- Keeps eight soldered joints and their leads, at up to 48 V, off the earthed metal end of a stepper motor.
- Datum: the shaft's axis; angles are from the lead exit.
- It rests on the staples that hold the leads, 20.5 mm out, and push nuts hold it on three posts: 1.8 mm across, radius 23 mm, at 67.5, 202.5 and 292.5°.
- Inside it stands a bearing hub 28 mm across; outside it a wall of 50.7 mm bore.
- Three 2.5 mm screws pass at radius 25 mm, at 22.5, 157.5 and 247.5°.
- A metal pad 6.5 mm wide stands at 38°, from radius 22.8 mm outward.
- At 0° the leads leave in a 4.3 mm bundle. The head of their cable tie, 3.6 mm square, passes through the disc's plane between radii 20.6 and 24.3 mm. The inner lip of their rubber grommet, 11 mm across, also stands in that plane and reaches in to radius 24.5 mm.
- Near 95 °C; 20,000 a year.

A flat insulator with every opening square to its face can be cut in one stroke of a steel-rule die. Fibre card, 0.8 mm thick, insulates 48 V and stays flat between three posts.

- The disc is 50 mm across with a 29 mm bore, about 0.35 mm clear of the wall and 0.5 mm clear of the hub.
- Post holes are 2 mm for 1.8 mm posts. The posts are unevenly spaced, so with the right face up the disc goes on in one position only. Turned over it would also fit the posts, but would then close the leads' way out, which the fitter sees at once.
- Notches of 4.4 mm diameter leave almost 1 mm round each screw.
- A bay 12.4 mm wide, open at the rim, lets the bundle turn outward and passes the tie's head. It clears the grommet's lip by at least 0.7 mm at each side.
- A second cut-out, 10 mm wide from radius 21.6 mm, clears the metal pad by 1.2 mm inside and 1.75 mm at each side.

The part in build123d (millimetres):

```python
"""Cover disc. Fibre disc between the joints and the rear bell, cut back round the bell's earth pad."""

from build123d import *

EARTH_ANGLE = 38
CASE_R, CASE_ANGLES = 25, (22.5, 157.5, 247.5)
POST_R = 23
POST_ANGLES = (67.5, 202.5, 292.5)
DISC_D, DISC_BORE, DISC_T, DISC_HOLE, DISC_NOTCH = 50, 29, 0.8, 2, 4.4
DISC_EXIT_W, DISC_EXIT_R, DISC_RELIEF_R, DISC_RELIEF_W = 12.4, 17.5, 21.6, 10


def around(r, angles, z=0):
    """Places on a circle, each with its x pointing outward."""
    return [Rot(0, 0, a) * Pos(r, 0, z) for a in angles]


def disc_outline():
    """The disc before the cut for the earth pad: hub opening, post holes, screw notches and the bay for the leads."""
    with BuildSketch() as disc:
        Circle(DISC_D / 2)
        Circle(DISC_BORE / 2, mode=Mode.SUBTRACT)
        with Locations(*around(POST_R, POST_ANGLES)):
            Circle(DISC_HOLE / 2, mode=Mode.SUBTRACT)
        with Locations(*around(CASE_R, CASE_ANGLES)):
            Circle(DISC_NOTCH / 2, mode=Mode.SUBTRACT)
        with Locations((DISC_EXIT_R + DISC_EXIT_W / 2, 0)):
            RectangleRounded(DISC_EXIT_W, DISC_EXIT_W, 2, mode=Mode.SUBTRACT)
    return disc.sketch


with BuildPart() as disc:
    with BuildSketch():
        add(disc_outline())
        with Locations(*around(DISC_RELIEF_R + DISC_RELIEF_W / 2, [EARTH_ANGLE])):
            RectangleRounded(DISC_RELIEF_W, DISC_RELIEF_W, 1, mode=Mode.SUBTRACT)
    extrude(amount=DISC_T)

result = disc.part
```
